A chair caster is held in the chair's leg only by the spring of this part, which sits in a groove round the caster's steel stem. The groove is 2.4 mm wide with a root of 7.8 mm, in a shank of 10.95 mm, and the part has to be sprung over the shank's end to reach it. The leg's socket is bored 11.1 mm, with a 0.7 mm chamfer at its mouth. Customers push the stem in by hand with less than 150 N and pull it out without tools, yet it must hold at least 20 N when the chair is lifted. Indoor air and damp mopping are the worst it meets. 1,000,000 are needed a year.

An open ring of round spring wire does this with one coiling operation. It is plated against damp.

The wire is 1.2 mm thick, so it sinks fully into the groove, which is 1.575 mm deep. The ring measures 11.6 mm outside when free. The 11.1 mm socket closes it by 0.5 mm, which takes up about 1.6 mm of its length round; the 60 degree gap is over 5 mm wide and leaves ample room. Closed, its inside is 8.7 mm, still clear of the 7.8 mm root, so the spring alone sets the grip and the ring never jams solid.

Fitting spoils that size unless it is put right. To pass the 10.95 mm shank, the ring's 9.2 mm inside must open by 1.75 mm, which strains the wire's skin by about 1.7%. Spring wire takes a set before 1%, so the ring would stay too wide and push in harder than I reckon below. Once in the groove, each ring must therefore be closed in a collet, far enough that it springs back to 11.6 mm outside. The groove leaves room for this: the wire meets the root only at 10.2 mm outside.

I estimate 120 N to push it in and 28 N to pull it out, both to be tested. The loose ring can hang 0.7 mm off centre, and the chamfer has to guide its round wire in.

The part in OpenSCAD (millimetres):

```openscad
// Grip ring.

$fn = 96;

GRIP_WIRE = 1.2;    // wire
GRIP_D = 11.6;      // outside when free; an 11.1 socket closes it
GRIP_GAP = 60;      // degrees left open

module ring(wire = GRIP_WIRE, outside = GRIP_D, gap = GRIP_GAP) {
    rotate([0, 0, gap / 2])
        rotate_extrude(angle = 360 - gap)
            translate([(outside - wire) / 2, 0])
                circle(d = wire);
}

ring();
```
